This lid closes the gear case at the back of a robot's elbow and carries the motor that drives the gears. Datum: the large gear's axis.
- Case: a flat iron face with an opening 186 across on the axis and a lobe 62 across round the pinion, 110 mm to one side. The face reaches 108 mm to the far side, 178 to the motor side, 108 below and 140 above. It may be drilled anywhere outside the opening. A paper gasket 0.5 thick lies between it and the lid.
- Motor on the pinion's axis: 130 square, 9 kg, spigot 110 by 6 high, four M8 on 145, sealed by an O-ring of 112 bore and 3 cord. Its pinion is 48 across and must pass.
- Fixed cable sleeve on the datum axis: spigot 64, flange 86, four M5 on 75.
- The gears' centre distance must return after each removal.
- Grease inside at up to 0.3 bar; tooth force up to 0.9 kN.
- 300 a year.

Everything here is flat, so a casting would only add a pattern. I laser cut the outline and both throats from 20 mm aluminium plate, then drill it and mill both seats in one set-up. That set-up fixes the 110 mm between the sleeve and the motor.

The thickness comes from the motor. Its spigot, a step for the O-ring and 13 mm of M8 thread all have to fit without breaking through to the grease. Under the spigot a 56 mm throat lets the 48 mm pinion pass with the motor.

Eight M6 screws follow the rim. Pressure of 0.3 bar on the 186 mm opening pushes with only 0.8 kN, so they are there to keep the joint tight.

Screws in clearance holes can't restore the gear centres. Two 8 mm dowels do: one in a reamed hole, the other in a slot along the line between them, so that it only stops the cover from turning and never fights the first. The plate is anodised black.

The part in CadQuery (millimetres):

```python
"""Rear cover. The large gear's axis is at x = 0, y = 250, and the motor's at x = 110, y = 250; y points up.
z = 0 is the face on the gasket, and z = 20 the outer face, which carries the motor."""

import math
import cadquery as cq

PITCH = {5: 0.8, 8: 1.25}  # ISO 261
CLEAR = {6: 6.6}  # ISO 273
TAP_DRILL = {5: 4.2, 8: 6.8}
LEAD_IN = 1
CORD, SQUEEZED = 3, 2.4  # ISO 3601: an O-ring's cord, and the depth of its seat
DOWEL = 8  # ISO 2338: diameter


def ring(d, count, start=0, at=(0, 0)):
    return arc(d, [start + 360 * k / count for k in range(count)], at)


def arc(d, angles, at=(0, 0)):
    return [(at[0] + d / 2 * math.cos(math.radians(a)), at[1] + d / 2 * math.sin(math.radians(a))) for a in angles]


def belt(*circles):
    """A closed path anticlockwise round circles (u, v, radius): for each circle its arc's start, middle and end."""
    leaves = []
    for (u, v, r), (p, q, s) in zip(circles, circles[1:] + circles[:1]):
        leaves.append(math.atan2(q - v, p - u) - math.acos((r - s) / math.hypot(p - u, q - v)))
    path = []
    for (u, v, r), start, end in zip(circles, leaves[-1:] + leaves[:-1], leaves):
        sweep = (end - start) % math.tau
        path.append([(u + r * math.cos(start + sweep * f), v + r * math.sin(start + sweep * f)) for f in (0, 0.5, 1)])
    return path


def tapped(size, length, depth):
    """Thread at its major diameter, drilled depth and drill point below z = 0."""
    d = TAP_DRILL[size]
    profile = [(0, 1), (size / 2, 1), (size / 2, -length), (d / 2, -length), (d / 2, -depth), (0, -depth - 0.3 * d)]
    return cq.Workplane("XZ").polyline(profile).close().revolve(360, (0, 0), (0, 1)).val()


RING_MID_MOTOR = 112
MOTOR_PILOT, MOTOR_PROUD, MOTOR_CIRCLE, MOTOR_SCREW = 110, 6, 145, 8
MODULE, PINION_TEETH, WHEEL_TEETH = 2, 22, 88
J4_CENTRES = MODULE * (WHEEL_TEETH + PINION_TEETH) / 2
J4_LINE = (0, 250)
J4_MOTOR = (J4_CENTRES, 250)
J4_LAND = 216

# it carries the motor
SHEET = 20
THROAT = 56
SCREW = 6
SCREWS = arc(201, (55, 105, 155, 205, 255, 305), J4_LINE) + [(140, 326), (112, 177)]
DOWELS = [(-62, 350), (100, 340)]

COLLAR_SPIGOT, COLLAR_SCREW = 64, 5
COLLAR_SCREWS = ring(75, 4, 45, J4_LINE)

# the second dowel only clocks the cover about the first
SLOT_WIDE, SLOT_TRAVEL = DOWEL + 0.02, 2
SLOT_ANGLE = math.degrees(math.atan2(DOWELS[1][1] - DOWELS[0][1], DOWELS[1][0] - DOWELS[0][0]))

COVER_OUTLINE = belt((*J4_LINE, J4_LAND / 2 - 1), (166, 194, 10), (166, 316, 10), (62, 366, 20), (-50, 374, 12), (-94, 332, 12))

outline = cq.Workplane("XY").moveTo(*COVER_OUTLINE[-1][2])
for start, middle, end in COVER_OUTLINE:
    outline = outline.lineTo(*start).threePointArc(middle, end)
cover = outline.close().extrude(SHEET)

# Collar's bore, rim screws, dowel and slot
cover = (
    cover.faces(">Z").workplane(origin=(0, 0, SHEET))
    .pushPoints([J4_LINE]).cskHole(COLLAR_SPIGOT, COLLAR_SPIGOT + 2 * LEAD_IN, 90)
    .pushPoints(SCREWS).hole(CLEAR[SCREW])
    .pushPoints(DOWELS[:1]).hole(DOWEL)
    .pushPoints(DOWELS[1:]).slot2D(SLOT_TRAVEL + SLOT_WIDE, SLOT_WIDE, SLOT_ANGLE).cutThruAll()
)

# Motor's throat, pilot seat and O-ring seat
seat = SHEET - SQUEEZED
floor = SHEET - MOTOR_PROUD - 2
motor_bore = (
    cq.Workplane("XZ")
    .polyline([
        (0, -1),
        (THROAT / 2, -1),
        (THROAT / 2, floor),
        (MOTOR_PILOT / 2, floor),
        (MOTOR_PILOT / 2, seat - LEAD_IN),
        (MOTOR_PILOT / 2 + LEAD_IN, seat),
        (RING_MID_MOTOR / 2 + CORD, seat),
        (RING_MID_MOTOR / 2 + CORD, SHEET + 1),
        (0, SHEET + 1),
    ])
    .close()
    .revolve(360, (0, 0), (0, 1))
    .translate((*J4_MOTOR, 0))
)
cover = cover.cut(motor_bore)

# Threads for the motor and the collar
motor_thread = tapped(MOTOR_SCREW, 13, 15.5)
collar_thread = tapped(COLLAR_SCREW, 12, 12 + 3 * PITCH[COLLAR_SCREW])
for thread, spots in (
    (motor_thread, ring(MOTOR_CIRCLE, 4, 45, J4_MOTOR)),
    (collar_thread, COLLAR_SCREWS),
):
    for u, v in spots:
        cover = cover.cut(cq.Workplane(obj=thread.translate(cq.Vector(u, v, SHEET))))

result = cover
```
